This is the backbone of a crate gripper, 30 a year, used indoors and wiped damp. Datum: its centre, x along, z up.

- A 25 mm square post is welded on top at x = 0. A screw with a 16 mm head enters it from below, through you.
- 25 mm square cross tubes are welded to both sides at x = ±98, undersides flush with yours.
- A latch plate 67 wide is welded on the front at x = 0. Two M4 screw tips may poke out behind it at x = ±24, z = +2.
- A jaw sleeve slides on each end, bore 30 to 32 mm square after welding. It spans x = 185 to 333 open and 155 to 303 shut, where a plate closes its outer end. A lug is welded on top of it within its first 21 mm, which can distort the bore there.
- The sleeves run on bronze buttons: head 19.8 x 1.3, peg 8.05 x 2.5, on shims of 0 to 1 mm.

Each jaw hangs 245 N at x = 291. Welded parts must find their own places.

The load makes 245 × 291 = 71 N m at the centre. I take 30 x 3 square tube in 304, which welds to its neighbours, and mill it. With the 17 mm bore for the screw head cut through, about 1,040 mm³ of modulus remains, so the stress is 69 MPa.

The tube is 600 long, which stops 2.7 mm short of the jaw's end plate when shut. The sides are milled to 29 all along. Top and underside are milled to 29 only beyond x = 150, so the middle keeps its depth.

Each end has buttons on all four faces at x = 218 and 286. Both places stay inside the sleeve at either end of travel, and the sleeve's weld stops short of them. The pockets are 1 mm deep, which leaves a 1.5 mm wall to grip the pegs.

Seats 0.5 mm deep and 0.2 mm wider than their parts place the post, cross tubes and latch plate along x for welding. A pin through the bore centres the post across the tube. Two 6 mm holes in the front wall give the screw tips room.

The model, in FreeCAD:

```python
"""Spine."""

import FreeCAD as App
import Part
from FreeCAD import Vector

CRATE_H = 213
T_HEAVY = 6.35
FRAME_TUBE = (25, 2, 3)
GUIDE_TUBE = (30, 3, 4)
FRAME = FRAME_TUBE[0]
GUIDE = GUIDE_TUBE[0]
FRAME_Z = CRATE_H + T_HEAVY  # underside of all its tubes
SPINE_Z = FRAME_Z + GUIDE / 2
SPINE_L = 600  # its ends lie inside the jaw arms
TRACK_W, TRACK_X = 29, 150  # its sides are milled to this all along, top and underside where the jaws run
SEAT_H, SEAT_PLAY = 0.5, 0.2  # shallow seats in the spine place what is welded to it
TOP_SEAT, SIDE_SEAT = GUIDE / 2 - SEAT_H, TRACK_W / 2 - SEAT_H  # their floors, from the spine's axis
CROSS_X = 98
JAW_GLIDE = 20
GLIDE_POCKET_H = 1
GLIDE_HOLE = 8
SPINE_GLIDE_X = (-286, -218, 218, 286)  # the weld of the arm's lug never passes over them
GUIDE_LEAD = 1  # chamfer that the sleeves start on
POST, POST_Z, POST_L = 25, SPINE_Z + TOP_SEAT, 218.5  # bright square bar
BUFFER_T = 4
COLUMN_L = 220
CAP_PILOT_H = 2
CAP_Z = POST_Z + POST_L + BUFFER_T + CAP_PILOT_H
COLUMN_Z = CAP_Z - COLUMN_L
POST_BORE = 17
LATCH_Z = COLUMN_Z + 41
BOX_W = 67
CAM_SCREWS = ((-24, -58), (24, -58))  # x and z of the latch plate's two M4 screws, z from LATCH_Z
RELIEF_D, RELIEFS = 6, [(x, LATCH_Z + z - SPINE_Z) for x, z in CAM_SCREWS]  # in the spine's wall, behind the cam screws' tips
QUARTERS = (0, 90, 180, 270)
SPINE_GLIDES = [(x, a) for x in SPINE_GLIDE_X for a in QUARTERS]
SPINE_SEATS = {0: [(0, POST)], 90: [(-CROSS_X, FRAME), (0, BOX_W), (CROSS_X, FRAME)], 270: [(-CROSS_X, FRAME), (CROSS_X, FRAME)]}


def centred_box(length, width, height):
    return Part.makeBox(length, width, height, Vector(-length / 2, -width / 2, -height / 2))


def rounded_bar(length, side, radius):
    bar = centred_box(length, side, side)
    return bar.makeFillet(radius, [e for e in bar.Edges if abs(e.CenterOfMass.x) < 1e-6])


def tube(size, length):
    side, wall, radius = size
    return rounded_bar(length, side, radius).cut(rounded_bar(length, side - 2 * wall, radius - wall))


def around_spine(shape, x, turn):
    placement = App.Placement(Vector(x, 0, 0), App.Rotation(Vector(1, 0, 0), turn))
    return shape.transformed(placement.toMatrix())


spine = centred_box(SPINE_L, TRACK_W, TRACK_W)
end_edges = [e for e in spine.Edges if abs(abs(e.CenterOfMass.x) - SPINE_L / 2) < 1e-6]
spine = spine.makeChamfer(GUIDE_LEAD, end_edges)
spine = spine.fuse(centred_box(2 * TRACK_X, TRACK_W, GUIDE)).removeSplitter()
spine = spine.common(tube(GUIDE_TUBE, 2 * SPINE_L))

cuts = []
pocket_z = TRACK_W / 2 - GLIDE_POCKET_H
for x, turn in SPINE_GLIDES:
    pocket = Part.makeCylinder(JAW_GLIDE / 2, GLIDE_POCKET_H, Vector(0, 0, pocket_z))
    hole = Part.makeCylinder(GLIDE_HOLE / 2, GUIDE_TUBE[1], Vector(0, 0, pocket_z - GUIDE_TUBE[1]))
    cuts += [around_spine(pocket, x, turn), around_spine(hole, x, turn)]
for turn, seats in SPINE_SEATS.items():
    for x, width in seats:
        length = width + SEAT_PLAY
        seat = Part.makeBox(length, GUIDE, SEAT_H, Vector(-length / 2, -GUIDE / 2, SIDE_SEAT if turn else TOP_SEAT))
        cuts.append(around_spine(seat, x, turn))
# the stop bolt's way in; a pin through it centres the post for welding
cuts.append(Part.makeCylinder(POST_BORE / 2, 2 * GUIDE, Vector(0, 0, -GUIDE)))
for x, z in RELIEFS:
    cuts.append(Part.makeCylinder(RELIEF_D / 2, GUIDE, Vector(x, 0, z), Vector(0, -1, 0)))

result = spine.cut(cuts).removeSplitter()
Part.show(result)
```
